- Closes one end of a small electric vehicle's frame and carries its bumper.
- Datum: the vehicle's centreline, and the common axis height of two lengthwise frame members. These are 40 mm square, lie 50 mm either side of the centreline, and butt on the beam's inner side.
- An equipment shelf, 500 mm wide, lies on top of the members and must lie on the beam too, 20 mm above the datum.
- A 3 mm plastic body cover rests against the outer side and wants backing out to 380 mm each side.
- Two M8 bumper screws point outward through the cover, 275 mm either side and 2 mm below the datum. The bumper is closed, so they are fitted from behind the beam.
- Worst load: 2.1 kN inward at one screw.
- Road spray and salt.
- 400 a year.

The beam has to meet 40 mm members flush, so I take the same 40 × 40 × 3 box in 6061-T6, sawn to 860 mm. It welds straight to them and covers the 380 mm asked on each side.

The load stands 205 mm outside the nearer member's face. 2,100 N × 205 mm / 5,100 mm³ = 84 MPa, below the 110 MPa or so that 6061 keeps beside a weld.

Each screw has a 9 mm hole in the outer wall and a 15 mm one opposite. The 13 mm head passes through the larger hole and bears inside on the outer wall, so tightening doesn't crush the box. The holes lie where the bending has run out. Powder coating follows the welding.

CAD program (build123d, mm):

```python
"""End beam."""

import math
from build123d import *

RAIL = (40, 60, 3)
BAR = (40, 40, 3)
RAIL_Y = 450
SPINE_Z = 210
BUMPER_Z = 208
BUMPER_Y = 275
SIDES = (1, -1)
CROSS_L = 2 * RAIL_Y - RAIL[0]
CUT = Mode.SUBTRACT


def outline(*corners):
    """A flat face through corners (u, v), or (u, v, radius) where they are rounded."""
    points, ends, edges = [Vector(c[0], c[1]) for c in corners], [], []
    for k, (p, c) in enumerate(zip(points, corners)):
        a, b = (points[k - 1] - p).normalized(), (points[(k + 1) % len(points)] - p).normalized()
        r, half = c[2] if len(c) > 2 else 0, math.radians(a.get_angle(b)) / 2
        ends.append((p + a * (r / math.tan(half)), p + (a + b).normalized() * (r / math.sin(half) - r), p + b * (r / math.tan(half))) if r else (p, p, p))
    for (start, middle, end), following in zip(ends, ends[1:] + ends[:1]):
        if (end - start).length > 1e-6:
            edges.append(Edge.make_three_point_arc(start, middle, end))
        if (following[0] - end).length > 1e-6:
            edges.append(Edge.make_line(end, following[0]))
    return Face(Wire(edges))


def oblong(u0, u1, v0, v1, r=0):
    return outline((u0, v0, r), (u1, v0, r), (u1, v1, r), (u0, v1, r))


def prism(axis, faces, start, end, mode=Mode.ADD):
    """Extrudes faces along an axis from start to end; their (u, v) are (y, z), (x, z) or (x, y)."""
    plane, way = {"X": (Plane.YZ, Vector(1, 0, 0)), "Y": (Plane.XZ, Vector(0, 1, 0)), "Z": (Plane.XY, Vector(0, 0, 1))}[axis]
    faces = faces if isinstance(faces, list) else [faces]
    extrude([Pos(way * start) * (plane * f) for f in faces], amount=end - start, dir=way, mode=mode)


def rounds(axis, d, start, end, centres=((0, 0),), mode=Mode.ADD):
    prism(axis, [Pos(*c) * Face(Wire.make_circle(d / 2)) for c in centres], start, end, mode)


def holes(axis, d, start, end, centres=((0, 0),)):
    rounds(axis, d, start, end, centres, CUT)


def box_tube(section, length):
    """A box section along x about its middle: width along y, height along z."""
    w, h, wall = section
    prism("X", oblong(-w / 2, w / 2, -h / 2, h / 2, wall), -length / 2, length / 2)
    prism("X", oblong(wall - w / 2, w / 2 - wall, wall - h / 2, h / 2 - wall), -length / 2, length / 2, CUT)


with BuildPart() as beam:
    box_tube(BAR, CROSS_L)
    screws = [(s * BUMPER_Y, BUMPER_Z - SPINE_Z) for s in SIDES]
    holes("Y", 9, 0, BAR[0], screws)
    holes("Y", 15, -BAR[0], 0, screws)  # the bumper's screws go in from behind

result = beam.part
```
